A touchscreen moves sideways on two parallel rails, 166 and 141 mm long. This slider joins them: it runs on one, and the other runs in it. Origin midway between the rails, on their underside; y across, z up, in mm.
- Rails at y ±13: flange 20 x 3.5, stem 8 wide up to z 11.
- Each rail rolls on 683 bearings (3 x 7 x 3) with 3 mm pressed pins.
- Under each rail: a shoe 41.6 long, 12 wide, 3.2 thick, with wings 16 wide, 1.2 thick, moving 0.4 up or down. Two 7 mm springs press it with 35 N each, their seats at z −8.3.
- End caps, 3 thick: 3.1 mm pegs, 6 long, pressed into 3 mm holes at y ±23.5, z −5; M3 at y 0, z −4.5. They catch a rail that lifts.
- Total travel at least 90 each way.
- Tipping moment 5 N x 151 mm.
- Stay below z 11 and within y 34.
- 3,000 a year.

Both rail slots and both shoe beds run the full length, so one 6063 extrusion gives them all. It is sawn to 42 mm, then milled and drilled for bearings, springs and caps, and anodised. With caps it measures 48 mm, which gives (166 − 48)/2 + (141 − 48)/2 = 105.5 mm of travel.

The slots clear the rails by 0.6 mm, so the rails run on bearings. Each rail has four on top of its flange, 34.4 mm apart lengthwise, and four beside its stem with 0.03 mm clearance. These keep it from cocking.

The springs press each flange up with 70 N. The flange bearings' centres lie 8.2 mm from the rail's middle, so this holds 70 x 8.2 = 574 N mm. A full push gives 5 x 151 = 755 N mm, and the caps take the rest.

The body is 54 mm wide and reaches z 10.3, 0.7 mm below the limit. Under the spring pockets 1.2 mm of metal remains.

The model, in build123d:

```python
"""Slider."""

import math
from build123d import *

RIM_UNDER = 11
RAIL_W = 20
RAIL_FLANGE = 3.5
RAIL_STEM = 8
RAIL_H = RIM_UNDER
LOWER_Y = 11
UPPER_Y = -15
SLIDER_L = 48
SLIDER_W = 54
SLIDER_LOW = -9.5
SLIDER_TOP = 10.3
CAP_T = 3
SLOT_PLAY = 0.6
TRACKS = [(LOWER_Y - UPPER_Y) / 2 * side for side in (-1, 1)]
PEGS, PEG_D, PEG_L, CAP_SCREW = [(-23.5, -5), (23.5, -5)], 3, 6, (0, -4.5)
ROLLER_D = 7
ROLLER_GAP = 0.4
DOWEL_SEAT = 2.98
RUNNER_X, RUNNER_Y, RUNNER_Z, NOTCH_X = 17.2, 9.7, RAIL_FLANGE + ROLLER_D / 2, 12.6  # four rollers on each rail's flange
GUIDE_X, GUIDE_Y, GUIDE_Z, GUIDE_FLOOR = 9.6, (RAIL_STEM + ROLLER_D) / 2 + 0.03, 7.2, 7  # and four on its stem
CORNERS = [(y, end, side) for y in TRACKS for end in (-1, 1) for side in (-1, 1)]
RUNNERS = [Pos(end * RUNNER_X, y + side * RUNNER_Y, RUNNER_Z) * Rot(90 * side, 0, 0) for y, end, side in CORNERS]
GUIDES = [Pos(end * GUIDE_X, y + side * GUIDE_Y, GUIDE_Z) for y, end, side in CORNERS]
SHOE_W = 16
SHOE_T = 3.2
SHOE_PAD = 12
SHOE_WING = 1.2
SHOE_LIFT = 0.4
GROOVE_H = 1.1
SPRING_L = 6.2
SPRINGS, SPRING_POCKET, SPRING_SEAT = [(x, y) for y in TRACKS for x in (-10, 10)], 7.6, GROOVE_H - SHOE_T - SPRING_L
SIDES = [Rot(0, 0, 0), Rot(0, 0, 180)]


def tan(degrees):
    return math.tan(math.radians(degrees))


def pin(d, z0, z1, at=(0, 0), taper=0):
    """A round of that size at z0, which narrows toward z1."""
    h = abs(z1 - z0)
    solid = Solid.make_cone(d / 2, d / 2 - h * tan(taper), h) if taper else Solid.make_cylinder(d / 2, h)
    return Pos(*at, z0) * Rot(180 * (z1 < z0), 0, 0) * solid


def drilled(d, z0, z1, at=(0, 0)):
    """A blind hole from z0 to z1, which ends in the drill's point."""
    h = abs(z1 - z0)
    return Pos(*at, z0) * Rot(180 * (z1 < z0), 0, 0) * turned((0, 0), (d / 2, 0), (d / 2, h), (0, h + d / 2 / tan(59)))


def turned(*profile):
    with BuildPart() as part:
        with BuildSketch(Plane.XZ):
            Polygon(*profile, align=None)
        revolve()
    return part.part


def rail_section(play=0, more=0):
    """With that play all round, and more on the milled faces that the rollers run on."""
    x, stem, top = RAIL_W / 2 + play, RAIL_STEM / 2 + play + more, RAIL_FLANGE + play + more
    with BuildSketch() as section:
        Polygon((-x, -play), (x, -play), (x, top), (stem, top), (stem, RAIL_H), (-stem, RAIL_H), (-stem, top), (-x, top), align=None)
        fillet(section.vertices() if play or more else section.vertices().group_by(Axis.Y)[0], 0.4)
    return section.sketch


def slider_section(play, more=0, beds=False):
    with BuildSketch() as section:
        with Locations((0, (SLIDER_LOW + SLIDER_TOP) / 2)):
            Rectangle(SLIDER_W, SLIDER_TOP - SLIDER_LOW)
        chamfer(section.vertices().group_by(Axis.Y)[0], 4)
        fillet(section.vertices(), 1)
        with Locations(*[(y, 0) for y in TRACKS]):
            add(rail_section(play, more), mode=Mode.SUBTRACT)
            if beds:  # of the shoes
                RectangleRounded(SHOE_PAD + SLOT_PLAY, 2 * SHOE_T, 0.3, mode=Mode.SUBTRACT)
                with Locations((0, SHOE_WING / 2 - SHOE_T)):
                    RectangleRounded(SHOE_W + SLOT_PLAY, SHOE_WING + 2 * SHOE_LIFT, 0.3, mode=Mode.SUBTRACT)
    return section.sketch


def runner_notches():
    with BuildSketch() as notches, Locations(*[(end * (NOTCH_X + 8), y) for y in TRACKS for end in (-1, 1)]):
        RectangleRounded(16, 2 * (RUNNER_Y + ROLLER_GAP), 2)
    return notches.sketch


def guide_pockets():
    with BuildSketch() as pockets, Locations(*[(end * GUIDE_X, y) for y in TRACKS for end in (-1, 1)]):
        SlotCenterToCenter(2 * GUIDE_Y, ROLLER_D + 2 * ROLLER_GAP, rotation=90)
    return pockets.sketch


with BuildPart() as slider:
    with BuildSketch(Plane.YZ):
        add(slider_section(SLOT_PLAY, beds=True))
    extrude(amount=SLIDER_L / 2 - CAP_T, both=True)
    for floor, outline in ((RAIL_FLANGE, runner_notches()), (GUIDE_FLOOR, guide_pockets())):
        extrude(Pos(0, 0, floor) * outline, ROLLER_D, mode=Mode.SUBTRACT)
    with Locations(*RUNNERS, *GUIDES):  # the outer pins end flush in the flanks
        add(pin(DOWEL_SEAT, 0, -4.5), mode=Mode.SUBTRACT)
    with Locations(*[side * Location(Plane.YZ.offset(SLIDER_L / 2 - CAP_T)) for side in SIDES]):
        add([drilled(PEG_D, 0, -PEG_L - 2, at) for at in PEGS], mode=Mode.SUBTRACT)
        add([pin(3, 0, -7, CAP_SCREW), drilled(2.5, 0, -8, CAP_SCREW)], mode=Mode.SUBTRACT)  # M3
    add([pin(SPRING_POCKET, 0, SPRING_SEAT, at) for at in SPRINGS], mode=Mode.SUBTRACT)

result = slider.part
```
